A robot's shoulder is covered by a domed shell, open below, where the upper arm comes out. We need the piece that closes the shell's mouth round the arm.

Datum: the arm's twist axis, in the plane of the mouth. x points outward, z up.

- The mouth is a circle of 95 mm radius, cut flat at x = −78.
- The shell offers four bosses with 2.3 mm pilot holes, 10 mm deep, on a 73 mm radius at 62°, 118°, 242° and 298° from x.
- The upper arm is 104 x 92 mm with 18 mm corner radii. Its top edge lies at z = −10, and it turns ±80° about the axis without touching.
- The piece is fitted from below, after the shell and before the elbow, and must come off with hand tools. The elbow is a drum 148 mm long and 110 mm across, which lies crosswise at the arm's lower end.
- It carries only its own weight and the odd knock. Visitors see it from close by.
- 20 a year.

The arm's corners decide the opening. The corner's centre is 44 mm from the axis, and its 18 mm radius takes the reach to 62 mm. A round opening of 64 mm radius leaves the corners 2 mm all the way through the twist. Beside the arm's flat sides the gap widens to 12 and 18 mm. A finger fits in there, and the next corner would trap it as the arm turns. So the upper arm's designer is asked for a round flange of 62 mm radius, 1.5 mm thick and level with the rim's floor, from z = −25 to −23.5. It leaves 2 mm all round, too little for a finger, and the rim still slides over it. The rim mustn't be used until the arm has this flange.

The rim is a shallow cone, 25 mm deep. It starts flush with the shell at 95 mm radius and narrows to 84 mm, and the flat side leans in by the same 11 mm. A floor turns inward from the cone's foot to the opening. Only together with the arm's flange does it hide the inside of the shoulder.

Walls and floor are 1.5 mm of sintered PA12, the sloping walls measured level at the mouth. Square to the slope they are 1.4 mm at the thinnest, still enough for a cover that carries nothing. Toward the floor the round wall thickens to 2 mm. It is painted grey.

Four posts, 10 mm across, stand under the shell's bosses. Each is bored 6.6 mm from below and leaves a 4 mm seat under the screw's head, so the heads lie deep inside and a short screw is enough. With the screws out, the rim slides down the arm. It is a closed ring, 128 mm wide inside, and can't pass the 148 mm elbow, so to take it off the arm, the elbow comes off first.

The model, in OpenSCAD:

```openscad
// Shoulder rim.

$fn = 360;

wall = 1.5;
radius = 95;
flat = 78;
rim = 25;
floor_hole = 64;
boss_r = 73;
rim_taper = 11;
rim_boss_angles = [62, 118, 242, 298];
eps = 0.01;

module at_rim_screws() {
    for (angle = rim_boss_angles)
        rotate([0, 0, angle]) translate([boss_r, 0, 0]) children();
}

// A tapered bowl with one sloping flat side, inset by wall and raised by over at the top.
module cone(wall, over = 0) {
    difference() {
        rotate_extrude()
            polygon([
                [0, wall - rim],
                [radius - rim_taper - wall, wall - rim],
                [radius - wall, 0],
                [radius - wall, over],
                [0, over]
            ]);
        rotate([90, 0, 0])
            linear_extrude(2 * radius + 2, center = true)
                polygon([
                    [wall - flat, over + eps],
                    [wall - flat, 0],
                    [rim_taper + wall - flat, -rim],
                    [rim_taper + wall - flat, -rim - eps],
                    [-radius - 1, -rim - eps],
                    [-radius - 1, over + eps]
                ]);
    }
}

difference() {
    union() {
        difference() {
            cone(0);
            cone(wall, eps);
        }
        at_rim_screws() translate([0, 0, 1 - rim]) cylinder(d = 10, h = rim - 1);
    }
    translate([0, 0, -rim - eps]) {
        cylinder(r = floor_hole, h = rim + 2 * eps);
        at_rim_screws() {
            cylinder(d = 3.2, h = rim + 2 * eps);
            cylinder(d = 6.6, h = rim - 4 + eps);
        }
    }
}
```
